To put out the arc of a short circuit, a breaker chops it into short pieces between a row of plates, and this is one of them. Eleven stand in each pole at 1.9 mm pitch, between two insulating cheeks 12 mm apart. The cheeks are 1 mm thick and have a slot 0.95 mm wide and 6.25 mm high for each plate, at mid-height. The arc climbs in from below, out of a channel about 7 mm wide, and must be drawn in and split within milliseconds. With 22 in each breaker, the yearly number is 11,000,000.

The plate has to attract the arc as well as split it, so it is magnetic steel, DC01, and not copper. At eleven million a year it is a flat stamping, 12 x 12 x 0.8 mm, with a thin nickel coat against rust. At 1.9 mm pitch, 0.8 mm plates leave 1.1 mm gaps.

A V-notch, 8 mm wide at the lower edge and about 6 mm deep, straddles the arc as it arrives. The steel on both sides and above bends the arc's field and pulls it up into the notch, whose root is rounded to 0.8 mm.

On each side a tab 6 mm high goes through the 1 mm cheek. Its end is then staked to 7 mm, wider than the 6.25 mm slot, so the plates and cheeks become one rigid pack without screws or glue.

CAD program (FreeCAD, mm):

```python
"""Splitter plate."""

import FreeCAD as App
import Part
from FreeCAD import Vector

SPLITTER = (12, 12, 0.8)
TAB = (1, 6)
STAKE = (0.35, 7)


def centred_box(x, y, z, cx=0):
    return Part.makeBox(x, y, z, Vector(cx - x / 2, -y / 2, -z / 2))


staked = True

w, h, t = SPLITTER
end = STAKE if staked else (STAKE[0] * STAKE[1] / TAB[1], TAB[1])

# Plate with rounded corners
plate = centred_box(w, h, t)
plate = plate.makeFillet(0.5, [e for e in plate.Edges if abs(e.Length - t) < 1e-6])

# Tabs and their ends
tabs = centred_box(w + 2 * TAB[0], TAB[1], t)
x_end = (w + 2 * TAB[0] + end[0]) / 2
ends = [centred_box(end[0], end[1], t, x) for x in (-x_end, x_end)]
body = plate.multiFuse([tabs] + ends).removeSplitter()

# V notch with a rounded tip
tip = Vector(0, 1, 0)
points = [Vector(-4, -h / 2, -t / 2), Vector(4, -h / 2, -t / 2), Vector(0, 1, -t / 2)]
notch = Part.Face(Part.makePolygon(points + points[:1])).extrude(Vector(0, 0, t))
notch = notch.makeFillet(
    0.8, [e for e in notch.Edges if e.CenterOfMass.distanceToPoint(tip) < 1e-6]
)

result = body.cut(notch).removeSplitter()
Part.show(result)
```
